- Sits between an autopilot and the plywood floor of an electric aircraft. It holds the unit down and softens the motor's vibration, which would disturb the inertial sensors.
- The autopilot's underside is flat, 45 × 82 mm; the unit weighs 40 g.
- The floor is flat there. A frame stands 8 mm behind the unit.
- Vibration: the propeller turns at up to 8,500 rpm, or 142 turns a second.
- Worst load: 1.5 N, at 3.8 g, taken in any direction.
- Dry, and warm in summer. The unit must stay square to the aircraft.
- 150 a year.

A soft layer that also fixes the unit saves brackets and screws, which would carry vibration past it. I use self-adhesive foam, 4 mm thick and no stiffer than 50 kPa, cut by laser.

The unit stands on four pads, one flush with each corner of its underside. Each is 10 × 10 mm, with 4 mm corner radii so that no sharp corner starts to peel. The program draws one of them; 150 aircraft take 600 a year. Four cover about 345 mm², so 1.5 N pulls on the adhesive with only 4.3 kPa. Standing so far apart, they also keep the unit from rocking, and so keep its sensors square: 1.5 N sideways leans it by only about 0.7°. Nothing sticks out toward the frame behind.

The pads hold the unit 4 mm above the floor. I ask the wiring's designer to bring its leads in at that height, and slack, so that they don't carry vibration past the foam.

How much of the 142 Hz vibration gets through depends on the foam's grade, and has to be measured with the motor running. A single pad over the whole underside would fail to soften it: even in soft foam, with a modulus of 50 kPa, 3,700 mm² at 2 mm thick make a spring of 92 N/mm, on which 40 g resonates at about 240 Hz. The 142 Hz would then arrive about one and a half times as strong; softening begins only when the resonance is under 100 Hz.

At 50 kPa, the four small pads give 4.3 N/mm and a resonance of about 52 Hz, which lets through about a sixth of the 142 Hz. At low speed they don't help: below about 4,400 rpm nothing is softened, and near 3,100 rpm the vibration meets the resonance and grows. So the measurement has to cover the motor's whole range of speed.

The part in FreeCAD (millimetres):

```python
"""Autopilot pad: one of four, under the corners of the unit."""

import FreeCAD as App
import Part
from FreeCAD import Vector

PAD_W, PAD_T = 10, 4  # small and thick, in foam no stiffer than 50 kPa: the unit resonates far below 142 Hz


def foam_pad(width, length):
    pad = Part.makeBox(width, length, PAD_T, Vector(-width / 2, -length / 2, 0))
    corners = [e for e in pad.Edges if e.BoundBox.ZLength > PAD_T / 2]
    return pad.makeFillet(4, corners)


result = foam_pad(PAD_W, PAD_W)
Part.show(result)
```
